Design the tie that runs front to back beside the oven in a gas cooker, one on each side, so 80,000 a year.

Measure from the back of the oven's front frame and from the cooker's centre plane. The tie joins the frame at 220 mm from the centre plane to the rear panel at 196 mm, at the same height. The panel's inner face is 511.7 mm behind the frame. Between them stands the oven's insulation, which reaches 202.5 mm out from the centre plane and ends 440 mm behind the frame.

A loaded oven door pushes the frame's top forward, and the tie may see a pull of 60 N. The left one also carries three push-in wire clips for 4.8 mm holes, on the side away from the oven, at 60, 240 and 420 mm behind the frame. It is warm and dry there. Assemblers should not have to sort left from right.

A strap with a tab at each end does this in one stamping. Its web runs 208 mm from the centre plane, 5 mm clear of the wool. The front tab turns outward to the frame's screw. The rear tab turns inward, behind the end of the wool, to the panel's screw. The result is a Z.

The screws pull beside the web, so the bends govern the gauge. At 60 N and 12 mm, a strap 24 mm wide and 1.21 mm thick sees 720 / 5.9 = 123 MPa. In 0.76 mm sheet it would be 312 MPa, too much for soft steel. I use galvanised DX51D, which needs no further finish here.

Each tab has a 3.3 mm pilot hole for a 4.2 mm tapping screw. All holes lie on the strap's middle line, so the same piece turned over fits the other side. The three clip holes come along on both and are used on one.

The part in OpenSCAD (millimetres):

```openscad
// Top rail. x runs outward from the frame's screw, 220 mm from the cooker's centre plane, and y back from the frame.

$fn = 96;

ENAMELLED = 0.76;
STOUT = 1.21;
PILOT = 3.3;
CLEAR = 4.8;
REAR_Y = 514;
STRAP_W = 24;
STRAP_TAB = 22;
STRAP_WEB = -12;
FRAME_STEP = 1.5;
FRAME_BACK = FRAME_STEP + ENAMELLED;

RAIL_CLIPS = [for (y = [420, 240, 60]) [y, 0]];

length = REAR_Y - FRAME_BACK;
web = STRAP_WEB;
eps = 0.1;

// Points of a quarter or other arc about c, from angle a to angle b
function arc(c, r, a, b, n = $fn / 4) =
    [for (i = [0:n]) let (t = a + (b - a) * i / n) c + r * [cos(t), sin(t)]];

// Section of the folded sheet
module section() {
    rear_bend = [web - STOUT, length - 2 * STOUT];
    front_bend = [web + 2 * STOUT, 2 * STOUT];

    polygon(concat(
        [[web - STRAP_TAB, length - STOUT]],
        arc(rear_bend, STOUT, 90, 0),
        arc(front_bend, 2 * STOUT, 180, 270),
        [[web + STRAP_TAB, 0], [web + STRAP_TAB, STOUT]],
        arc(front_bend, STOUT, 270, 180),
        arc(rear_bend, 2 * STOUT, 0, 90),
        [[web - STRAP_TAB, length]]
    ));
}

module strap() {
    difference() {
        linear_extrude(STRAP_W, center = true)
            section();

        // Pilot holes, one in each tab
        for (x = [0, 2 * web])
            translate([x, -eps, 0])
                rotate([-90, 0, 0])
                    cylinder(d = PILOT, h = length + 2 * eps);

        // Clip holes in the web
        for (p = RAIL_CLIPS)
            translate([web - eps, p[0], p[1]])
                rotate([0, 90, 0])
                    cylinder(d = CLEAR, h = STOUT + 2 * eps);
    }
}

strap();
```
